This part closes the tail end of a spraying drone's frame and carries both rear arms and rear legs; 30,000 are needed a year, outdoors among farm chemicals. From its centre, the 10 mm hinge pins stand 217 mm to each side, in 12 mm bushes with 1 mm flanges and arm forks with a 54 mm gap, the inner faces of two 22 × 60 mm side beams lie at 168 mm, sloping 19° off square to the pins, with four 8 mm holes each, 32 to 73 mm from the pin line in rows 42 mm apart, and the leg sockets sit about 146 mm out and 37 mm tailward, each on two M5 screws 45 mm apart. Each arm lifts 221 N in hover and double in a pull-up, 617 mm outboard of its beam and 474 mm behind the pin, its latch pulls 1,500 N on a 6 mm bolt 202 mm out and 54 mm tailward, and a hard landing puts 660 N on each leg; power cables cross through 22 mm grommets 143 mm out, board brackets hang at 45.5 and 76 mm, and the arms' cable clips at 155 mm.

Hinges, beam seats and leg seats in one piece, 30,000 times a year, point to an A380 die casting, milled where the beams sit and drilled and reamed in one jig.

Between the beams it is an I-section, 73 mm high and 32 mm deep on a 3 mm web. Hover bends it with 221 N × 617 mm = 136 N m. The flanges give roughly 8,200 mm³, so about 17 MPa. They thicken toward the ends, where arm and leg loads enter, and diagonal ribs there take the arm's twist.

Ears 11.5 mm thick run along the beams. The arm's 105 N m of pitching loads the worst of four fixings with about 1 kN, too much to leave to friction. Each M6 screw therefore passes through an 8 mm spring pin seated 3.5 mm deep in the ear.

The leg seats overhang tailward as shelves. A 3.6 mm gusset props each one, in line with the ear's inner wall.

CAD program (CadQuery, mm):

```python
"""Rear cross frame, drawn upside down: from its centre, z points down in the drone and -y tailward."""

from math import cos, radians, sin, tan
import cadquery as cq

FRAME_RISE = 10  # the side beams rise toward the tail
HINGE_X, HINGE_Y = 217, 284  # hinge pins, across and along the frame
HINGE_BACK, HINGE_OUT = 9, 2.5  # lean of the pins: folded, the front arms lie under the rear ones
SWEEP = 38  # open arm, from square to the frame
DRAFT = 1
SIDES = (1, -1)
PITCH = {3: 0.5, 4: 0.7, 5: 0.8, 6: 1, 8: 1.25}  # ISO 261
BEAM_ANGLE = FRAME_RISE + HINGE_BACK


def slope(angle):
    return tan(radians(angle))


def oblong(w, h, r=0, x=0, y=0):
    return [(x + i * w / 2, y + j * h / 2, r) for i, j in ((1, -1), (1, 1), (-1, 1), (-1, -1))]


def over(half):
    """An outline from its upper half."""
    return half + [(p[0], -p[1], *p[2:]) for p in reversed(half)]


def outline(corners):
    """A sketch through corners (x, y) or (x, y, radius)."""
    if sum(a[0] * b[1] - a[1] * b[0] for a, b in zip(corners, corners[1:] + corners[:1])) < 0:
        corners = corners[::-1]
    sketch = cq.Sketch().polygon([c[:2] for c in corners + corners[:1]])
    for c in corners:
        if c[2:] and c[2]:
            sketch = sketch.reset().vertices(cq.NearestToPointSelector((c[0], c[1], 0))).fillet(c[2])
    return sketch.reset()


def pad(corners, z0, z1, on="XY", taper=DRAFT):
    """An extrusion that has its full size at z0 and narrows toward z1."""
    return cq.Workplane(on).workplane(offset=z0).placeSketch(outline(corners)).extrude(z1 - z0, taper=taper)


def pads(corners, z0, z1, taper=DRAFT):
    """The same extrusion on both sides of the parting plane."""
    return pad(corners, z0, z1, "XZ", taper).union(pad(corners, -z0, -z1, "XZ", taper))


def turned(corners, on):
    """A section (r, z) revolved about the plane's normal."""
    ring = cq.Workplane("XZ").placeSketch(outline(corners)).revolve(360, (0, 0), (0, 1))
    return cq.Workplane(obj=ring.val().moved(on.location))


def post(x, y, d, z0, z1, on="XY", taper=DRAFT):
    """A round boss or cored hole, d across at z0."""
    section = [(0, z0), (d / 2, z0), (d / 2 - abs(z1 - z0) * slope(taper), z1), (0, z1)]
    return turned(section, cq.Workplane(on).center(x, y).plane)


def pin(x, y, d, z0, z1, on="XY"):
    return post(x, y, d, z0, z1, on, 0)


def block(x0, x1, y0, y1, z0, z1, on="XY"):
    return pad([(x0, y0), (x1, y0), (x1, y1), (x0, y1)], z0, z1, on, 0)


def drilled(on, d, depth, blind_tap=False):
    """A machined hole with the drill's point; a blind thread is drilled three pitches deeper at its core size."""
    r, section = d / 2, [(0, 0), (d / 2, 0), (d / 2, depth)]
    if blind_tap:
        r -= PITCH[d] / 2
        section += [(r, depth), (r, depth + 3 * PITCH[d])]
    return turned(section + [(0, section[-1][1] + 0.6 * r)], on)


BUSH_D = 12
LUG_HALF, LUG_R, LUG_WINDOW = 26, 11.5, 20.9
STOP_X = 28
LATCH_PIN = 6
FORK_HALF = 21.2
THROW = 1
LINK_BOLT, WINDOW_FLOOR = (21, -53 + THROW), -46
BEAM_IN = 168
FLANGE, WEB, CROSS_END = 16, 1.5, 196  # half widths
SCREW_ROW = 21  # screws cross the beam in its narrow cells, so that their heads bear on two webs
BEAM_SCREWS = [(-252, SCREW_ROW), (-248, -SCREW_ROW), (-211, SCREW_ROW), (-211, -SCREW_ROW)]  # y, z at the front end
SHEAR_PIN = 8
SHEAR_PIN_SEAT = 3.5
EAR_THICK = 11.5
EAR_IN = BEAM_IN - EAR_THICK
EAR_CORE, EAR_CORE_DEEP = (167.6, -22), 12
EAR_SLOT, EAR_POCKET, EAR_RIM = oblong(4, 44, 1.8, 161.6), 6, 24.5  # the ear is a box at its root, and further out a web with a rim and four bosses
END_BAY = [over([(169.1, 17.3, 1), (189.5, 1.5, 1)]), *[[(173, s * 22.5, 1), (188, s * 20.7, 1), (188, s * 7.6, 1)] for s in SIDES]]  # diagonal ribs take the arm's twist
EAR_END, FLANGE_THICK = -201, {"middle": 3.6, "end": 5.5}
LEG_SPLAY, LEG_X, LEG_SHELF, LEG_SCREW = 6.5, 167, 37, 22.5
GUSSET_X, GUSSET_THICK, GUSSET_FOOT, GUSSET_TOP, GUSSET_LEAN = 157.5, 3.6, -4, 26, 60  # props the rear leg's shelf, in line with the ear's inner wall
SHELF_CORE = oblong(7, 4, 1.8, 165.6, 20)  # this core of the ear is flat, so that it draws past the shelf and its outer thread
BRACKET_X, BRACKET_SCREWS = 76, (9, 24)
CONNECTOR_X = 45.5  # two more brackets stand under the ears of the battery's connector
BRACKETS = [(x, z) for x in (BRACKET_X, CONNECTOR_X) for z in BRACKET_SCREWS]
FEED_HOLE, CLIP_POST, CLIP_SEAT = (143, 9), (155, -18), 25  # x, z in the web
GROMMET_D, BUSH_SEAT = 22, 19.05
LUG = cq.Location((HINGE_X, 0, 0), (0, 1, 0), HINGE_OUT)
OPEN_ARM = LUG * cq.Location((0, 0, 0), (0, 0, 1), -SWEEP)


def cross_half_height(x):
    """The flanges lean by the legs' splay, as the leg seats do."""
    return 26.5 + (CROSS_END - max(abs(x), 110)) * slope(LEG_SPLAY)


REAR_SEAT_Z = 26.5 + CROSS_END * slope(LEG_SPLAY) - 1


def leg_seat():
    """The plane of the leg socket's seat: its origin in the middle, x along y, its normal into the cross frame."""
    c, s = cos(radians(LEG_SPLAY)), sin(radians(LEG_SPLAY))
    along, inward = cq.Vector(c, 0, -s), cq.Vector(-s, 0, -c)
    flank = cq.Vector(0, -LEG_SHELF, REAR_SEAT_Z)
    # the leg loop stands on the front cross frame's seat
    front = cq.Vector(LEG_X, 0, cross_half_height(LEG_X) + 2 * HINGE_Y * sin(radians(BEAM_ANGLE)))
    return cq.Plane(flank + along * (front - flank).dot(along), (0, 1, 0), inward)


def on_beam(y, z, r=0):
    c, s = cos(radians(BEAM_ANGLE)), sin(radians(BEAM_ANGLE))
    return ((y + HINGE_Y) * c - z * s, (y + HINGE_Y) * s + z * c, r)


def swept(x, y, r):
    c, s = cos(radians(SWEEP)), sin(radians(SWEEP))
    return (x * c + y * s, y * c - x * s, r)


def bay(*ends):
    return over([(x, cross_half_height(x) - FLANGE_THICK["end" if x > 150 else "middle"], 2.5) for x in ends])


# hinge lug
lug = (
    pad([(-34.3, 0), (-34, 13), (12, 13, 12), (13.5, 0), swept(STOP_X, -22, 2), swept(STOP_X, -60, 6.5), swept(15, -60, 6), (-27, -26, 12), (-34, -14)], -30, 30, taper=0)
    .intersect(pad(over([(20, LUG_HALF + 0.05), (0, LUG_HALF + 0.4), (-70, LUG_HALF - 0.8)]), -50, 20, "YZ", 0))
    .cut(pad(oblong(140, 2 * LUG_WINDOW), 66, 3.3, "XZ", 1.2))
    .cut(pad(oblong(140, 2 * LUG_WINDOW - 2), -16, -3.3, "XZ", 2))
    .union(pin(0, 0, 2 * LUG_R, -23, 23))
)

# right half of the beam, with its pockets
half = pads(over([(-10, cross_half_height(0)), (110, cross_half_height(0)), (CROSS_END, cross_half_height(CROSS_END))]), 0, FLANGE)
half = half.union(cq.Workplane(obj=lug.val().moved(LUG)))
for x0, x1 in ((1.5, 59), (62, 107), (110, 165.5)):
    half = half.cut(pads(bay(x0, x1), FLANGE, WEB, 2 * DRAFT))
for corners in END_BAY:
    half = half.cut(pads(corners, FLANGE + 14, WEB, 0.6))
half = half.cut(pads(oblong(7, 38, 0, CROSS_END, 1), FLANGE, 2, 2 * DRAFT))
half = half.cut(pad(oblong(7, 43, 0, CROSS_END), -FLANGE, -2, "XZ", 2))

# ear for the side beam
ear = pad([(0, -29), (FLANGE + 2, -28.5, 6), on_beam(EAR_END, -29.5, 6), on_beam(EAR_END, 29.5, 6), (FLANGE, 36.7, 2), (FLANGE - 2, 29), (-1, 28), (-1, -25)], 150, 180, "YZ", 0)
ear = ear.intersect(pad([(EAR_IN - 0.8, -2), (EAR_IN - 0.9, 0), (EAR_IN, 90), (BEAM_IN + 0.2, 90), (BEAM_IN + 1.1, 0), (BEAM_IN + 1, -2)], -40, 60, taper=0))
ear_pocket = [(FLANGE + 3, -22.5, 2), *[on_beam(EAR_END - 4, s * EAR_RIM, 3) for s in (-1, 1)], (FLANGE + 3, 32.5, 3)]
hollow = pad(ear_pocket, BEAM_IN + 1.5, BEAM_IN - EAR_POCKET, "YZ", 3)
for screw in BEAM_SCREWS:
    y, z, _ = on_beam(*screw)
    hollow = hollow.cut(post(y, z, 14.6, BEAM_IN - EAR_POCKET - 1, BEAM_IN + 2, "YZ", 3))
half = half.union(ear).cut(hollow).cut(pad(EAR_SLOT, 2, 1 - FLANGE, "XZ"))

# bosses in the web
for x, z in BRACKETS:
    half = half.union(post(x, z, 12, 0, FLANGE + 0.5, "XZ", 2))
    half = half.cut(post(x, z, 5.4, FLANGE + 0.5, -WEB, "XZ", 1.4))
half = half.union(post(*CLIP_POST, 7.6, 0, CLIP_SEAT, "XZ"))

# shelf for the rear leg, and its gusset
shelf = leg_seat()
shelf_side = cq.Plane(shelf.origin, shelf.xDir, shelf.xDir.cross(shelf.zDir))
seat = pad(over([(-17, 28, 8), (LEG_SHELF, 30)]), -2, 9, shelf, 0).intersect(
    pad([(y, -0.4 - y * slope(0.7)) for y in (-20, 40)] + [(y, 6 + y * slope(0.8)) for y in (40, -20)], -40, 40, shelf_side, 0)
)
gusset = pad(oblong(GUSSET_THICK, 2 * GUSSET_TOP, 0, GUSSET_X), 0, LEG_SHELF + FLANGE, "XZ").intersect(
    pad([(y, GUSSET_FOOT - y / slope(GUSSET_LEAN)) for y in (-70, 10)] + [(10, 60), (-70, 60)], 150, 165, "YZ", 0)
)
half = half.union(seat).union(gusset)

# cores of the ear, and the feed hole
half = half.cut(pad(SHELF_CORE, FLANGE, -EAR_CORE_DEEP, "XZ"))
half = half.cut(turned([(0, 56), (3.4, 56), (2.95, FLANGE), (2.45, -EAR_CORE_DEEP), (0, -EAR_CORE_DEEP)], cq.Workplane("XZ").center(*EAR_CORE).plane))
half = half.cut(pin(*FEED_HOLE, GROMMET_D, -WEB, WEB, "XZ"))

# machined faces
half = half.cut(block(BEAM_IN, BEAM_IN + 5, FLANGE + 0.3, 95, -40, 60))
half = half.cut(block(-56, 56, -70, WINDOW_FLOOR, -FORK_HALF, FORK_HALF, cq.Plane(LUG)))
for s in SIDES:
    half = half.cut(pin(0, 0, BUSH_SEAT, s * LUG_HALF, s * (LUG_HALF + 2), cq.Plane(LUG)))
half = half.cut(block(-25, LEG_SHELF - FLANGE - 0.3, -34, 34, 0, -3, shelf))

# machined holes
half = half.cut(pin(0, 0, BUSH_D, -LUG_HALF - 2, LUG_HALF + 2, cq.Plane(LUG)))
half = half.cut(pin(*LINK_BOLT, LATCH_PIN + 0.1, -LUG_HALF - 2, LUG_HALF + 2, cq.Plane(OPEN_ARM)))
for screw in BEAM_SCREWS:
    y, z, _ = on_beam(*screw)
    at = cq.Plane((BEAM_IN, y, z), (0, 1, 0), (-1, 0, 0))
    half = half.cut(drilled(at, SHEAR_PIN, SHEAR_PIN_SEAT)).cut(drilled(at, 6, EAR_THICK + 3))
for s in SIDES:
    half = half.cut(drilled(cq.Workplane(shelf).center(0, s * LEG_SCREW).plane, 5, 10))
half = half.cut(drilled(cq.Plane((CLIP_POST[0], -CLIP_SEAT, CLIP_POST[1]), (1, 0, 0), (0, 1, 0)), 3, 8, blind_tap=True))

result = half.cut(block(-20, 0, -30, 30, -50, 50)).mirror("YZ", union=True)
```
